- One of two upright members, 35 mm apart, that help to carry an equipment pod above a rover's deck.
- Datum: the top face of a metal block on the deck, with an M8 thread. A screw from below leaves the top 14.6 mm of that thread free.
- The pod's floor is a 4 mm plate with its underside 179.5 mm above the datum and an 8.5 mm hole. It is held between a 6.8 mm nut below and, above, a 1.6 mm washer with a 9.2 mm locknut. The pod's height is set on the lower nut.
- Leads cross the pod 205 mm above the datum.
- Load: 200 N along it, either way, and 5 N sideways at the plate.
- Rain and road dirt all year. It should be black.
- 80 a year are needed.

Both ends are M8 by their neighbours, so the shank has to be thicker than 8 to seat on the block. At 10 mm it has a 1 mm shoulder all round, which is screwed down hard and keeps the rod upright.

Cold-drawn 304 bar is straight and smooth as bought, so only the ends are turned. It doesn't rust where a nut scratches the black paint; the threads are masked.

The lower stud is 13 long, 1.6 short of the screw beneath. The upper thread takes the last 28 mm, up to 196.5: room for the lower nut to be adjusted, and 2 mm beyond the locknut. Both threads start at a relief 2.5 long and 6.2 across, so block and nut run up to the full thread. That is the weakest place: 5 x 180 / 23.4 = 38 MPa in bending and 7 along the rod, which is little for this steel.

The part in CadQuery (millimetres):

```python
"""Centre rod."""

import cadquery as cq

SHEET = 2.5
DECK_Z = 182
GASKET_GAP = 2
LID_Z = DECK_Z + GASKET_GAP
LID_TOP = LID_Z + SHEET
ROD_D = 10
BLOCK_T = 28
POD_Z = 394
ROD_THREAD, ROD_STUD, ROD_RELIEF, ROD_TOP = 28, 13, 2.5, POD_Z + 17  # M8 ends
CENTRE_ROD_L = ROD_TOP - LID_TOP - BLOCK_T
ROD_ROOT = 6.2

studs = (
    cq.Workplane("XY", origin=(0, 0, -ROD_STUD))
    .circle(4)
    .extrude(ROD_STUD + CENTRE_ROD_L)
    .faces("<Z or >Z")
    .edges()
    .chamfer(0.9)
)

rod = (
    cq.Workplane("XY")
    .circle(ROD_D / 2)
    .extrude(CENTRE_ROD_L - ROD_THREAD)
    .faces(">Z")
    .edges()
    .chamfer(0.3)
    .union(studs)
)

for low in (-ROD_RELIEF, CENTRE_ROD_L - ROD_THREAD):
    relief = (
        cq.Workplane("XY", origin=(0, 0, low))
        .circle(9 / 2)
        .circle(ROD_ROOT / 2)
        .extrude(ROD_RELIEF)
    )
    rod = rod.cut(relief)

result = rod
```
